Please design the arm that turns a small servo's rotation into a pushrod's pull.

It fits a moulded output spline with 21 teeth, 4.8 mm over the tips, 0.25 mm deep and 2.9 mm long. Take the spline's end face as z 0, up being away from the servo. The case's top is at z −2.9 and the arm swings 100° each way over it without touching. A 2 × 5 mm screw with a 3.8 mm head goes down the axis into the spline and holds the arm on; at least 4 mm of it must reach into the spline.

Pushrods are 1 mm wire, hooked in at 9.7 or 19.2 mm from the axis. The servo stalls at 0.13 N m, and the steady pull at the outer position is 2 N.

Owners must be able to refit it at another tooth by hand. It lives outdoors and gets knocked. One per servo, 300,000 a year.

At stall the outer pushrod pulls 130 / 19.2 = 6.8 N. The arm is 1.6 mm thick and tapers from the 6.6 mm hub to 4 mm at the tip. Where it leaves the hub it is about 6.2 mm wide, and 6.8 × 15.9 mm over a section modulus of 10 mm³ is 11 MPa. Nylon takes that easily and bends in a knock where a stiffer plastic might snap.

The socket is 0.04 mm smaller than the spline and 2.5 mm deep, so it pushes on by hand without rattle and stays 0.4 mm clear of the case. A cone at its mouth finds the spline. The arm is at the top of the hub, which lifts it well over the case.

The screw's head sinks 0.4 mm, so 4.1 mm of the screw reaches into the spline. Pushrod holes are 1.2 mm.

It is injection moulded on a splined core and gated at the tip, so the melt meets behind the hub and not at the arm's root.

The model, in build123d:

```python
"""Horn. Here z 0 is the hub's lower face, 2.5 mm below the spline's end face; SPLINE_TOP and HORN_Z are heights over the servo's base."""

import math
from build123d import *

EDGE = 0.3
LEAD_IN = 0.3
PLAY = 0.1
SPLINE_TEETH, SPLINE_D, SPLINE_DEEP, SPLINE_TOP, SPLINE_GRIP = 21, 4.8, 0.25, 30.4, 0.04  # 21-tooth servo spline, a snug push fit
HORN_Z = 27.9
HUB_D = 6.6
HUB_HIGH = 3.8
ARM_LONG, ARM_THICK, ARM_TIP_D = 19, 1.6, 4
ARM_HOLES, ARM_HOLE_D = (9.7, 19.2), 1.2
HORN_HEAD_D = 3.8
HORN_HEAD_SUNK = 0.4
HORN_SCREW_D = 2
LOW = (Align.CENTER, Align.CENTER, Align.MIN)


def level(z):
    return Plane.XY.offset(z)


def spline_plan(d, turn, z):
    """The 21-tooth servo spline, d over its tips."""
    step = 360 / SPLINE_TEETH
    tooth = ((d / 2 - SPLINE_DEEP, -0.42), (d / 2, -0.12), (d / 2, 0.12), (d / 2 - SPLINE_DEEP, 0.42))
    with BuildSketch(level(z)) as plan:
        Polygon(*[Vector(r, 0).rotate(Axis.Z, turn + (k + f) * step) for k in range(SPLINE_TEETH) for r, f in tooth], align=None)
    return plan.sketch


spread = math.degrees(math.acos((HUB_D - ARM_TIP_D) / 2 / ARM_LONG))
root, tip = Vector(HUB_D / 2, 0).rotate(Axis.Z, spread), Vector(ARM_TIP_D / 2, 0).rotate(Axis.Z, spread) + Vector(ARM_LONG, 0)
with BuildPart() as horn:
    with BuildSketch(level(HUB_HIGH - ARM_THICK)):
        with BuildLine():
            ThreePointArc(root, (-HUB_D / 2, 0), (root.X, -root.Y))
            Line((root.X, -root.Y), (tip.X, -tip.Y))
            ThreePointArc((tip.X, -tip.Y), (ARM_LONG + ARM_TIP_D / 2, 0), tip)
            Line(tip, root)
        make_face()
    extrude(amount=ARM_THICK)
    fillet(horn.edges().group_by(Axis.Z)[-1], EDGE)
    Cylinder(HUB_D / 2, HUB_HIGH - ARM_THICK, align=LOW)
    extrude(spline_plan(SPLINE_D - SPLINE_GRIP, 0, 0), SPLINE_TOP - HORN_Z, mode=Mode.SUBTRACT)
    Cone(SPLINE_D / 2 + PLAY, SPLINE_D / 2 - LEAD_IN, LEAD_IN + PLAY, align=LOW, mode=Mode.SUBTRACT)
    with Locations((0, 0, HUB_HIGH)):
        CounterBoreHole(HORN_SCREW_D / 2 + PLAY, HORN_HEAD_D / 2 + PLAY, HORN_HEAD_SUNK)
    with Locations(*[(r, 0, HUB_HIGH) for r in ARM_HOLES]):
        Hole(ARM_HOLE_D / 2)

result = horn.part
```
